A mill's built-in motor, 1.5 kW from 220 V, 50 Hz single phase, needs the magnetic core that carries its windings.

- Two poles, 2,840 rpm, 9 N·m at peak.
- Rotor: Ø71.2 × 90, with 0.4 of air around it.
- Frame: an aluminium tube bored to Ø130, with a narrow shoulder on which the core stands. It can be heated to 180 °C for fitting. It runs at about 70 °C and must still grip when it is at 110 °C.
- Main winding: 16 coil sides of 34 wires, Ø1.18. Auxiliary winding: 8 coil sides of 58 wires, Ø0.9. The wires are fed in from the bore.
- Each coil side lies in a film liner 0.25 thick and is shut in by a film wedge toward the bore.
- Quantity: 1,500 a year.

The field reverses 100 times a second, so solid iron would heat up. The core is a stack of 0.5 mm M400-50A laminations, about 175 for its 90 mm length, since their coating and unevenness take up 3% of it. That makes some 260,000 a year, which pays for a stamping die.

The die leaves the sheets loose, and they would shift while they are ground, wound and dropped into the frame. So before it is ground, the stack is pressed to 90 mm on a mandrel that lines up its slots, and welded along four lines on its outside, deep enough that 1 mm of weld is left under the ground surface. Each line lies behind a tooth, where the iron is deepest. The welds bridge the sheets' coating, but hardly any flux leaves through the outside, so little current runs from one to the next.

Sixteen and eight coil sides give 24 slots. Their flanks open by 7.5° a side, so the teeth between them stay parallel at 3.8 mm and carry the same flux density along their length. With two poles, half the flux of 12 teeth returns each way round the back: 12 × 3.8 × 0.64 / 2 = 14.6 mm of iron, 0.64 being the mean of a sine wave. The ring behind the slots is 15.5.

The slot mouths are 2.4 wide, which lets the 1.18 wire in. Tips 0.8 thick hold the wedges.

The outside is ground to 130.18. At 180 °C the frame's bore grows by about 23 × 10⁻⁶ × 130 × 160 = 0.48, so the core drops in freely and is gripped as the frame cools.

CAD program (CadQuery, mm):

```python
"""Stator core."""

import math
import cadquery as cq

CORE_D = 130
CORE_H = 90
BORE_D = 72
CORE_SHRINK = 0.18  # the frame goes on at 180 C, and still grips by 0.05 at 110 C
STATOR_SLOTS, SLOT_MOUTH = 24, 2.4
TOOTH_TIP_AT = 36.8  # the wedges lie against the back of the teeth's tips
SLOT_IN, SLOT_AT, SLOT_R = 37.6, 45.5, 3.8  # the copper's room, where it leaves liner and wedge
SLOT_FLARE = 180 / STATOR_SLOTS  # the teeth are parallel
FILM_T = 0.25


def tan(degrees):
    return math.tan(math.radians(degrees))


def polar(radius, az):
    return radius * math.cos(math.radians(az)), radius * math.sin(math.radians(az))


def stator_slot(grown=0, start=SLOT_IN):
    r = SLOT_R + grown
    back, wide = polar(r, 90 + SLOT_FLARE)
    narrow = wide - (SLOT_AT + back - start) * tan(SLOT_FLARE)
    return (
        cq.Workplane("XY")
        .moveTo(SLOT_AT + back, -wide)
        .threePointArc((SLOT_AT + r, 0), (SLOT_AT + back, wide))
        .lineTo(start, narrow)
        .lineTo(start, -narrow)
        .close()
    )


stock = 0

mouth = (
    cq.Workplane("XY")
    .center(BORE_D / 2, 0)
    .rect(2 * SLOT_IN - BORE_D, SLOT_MOUTH)
    .extrude(CORE_H)
)
slot = stator_slot(FILM_T, TOOTH_TIP_AT).extrude(CORE_H).union(mouth).val()
slots = (
    cq.Workplane("XY")
    .polarArray(0, 0, 360, STATOR_SLOTS)
    .eachpoint(lambda loc: slot.moved(loc))
)

core = (
    cq.Workplane("XY")
    .circle((CORE_D + CORE_SHRINK) / 2 + stock)  # ground once the sheets are welded along four lines
    .circle(BORE_D / 2)
    .extrude(CORE_H)
    .cut(slots)
)

result = core
```
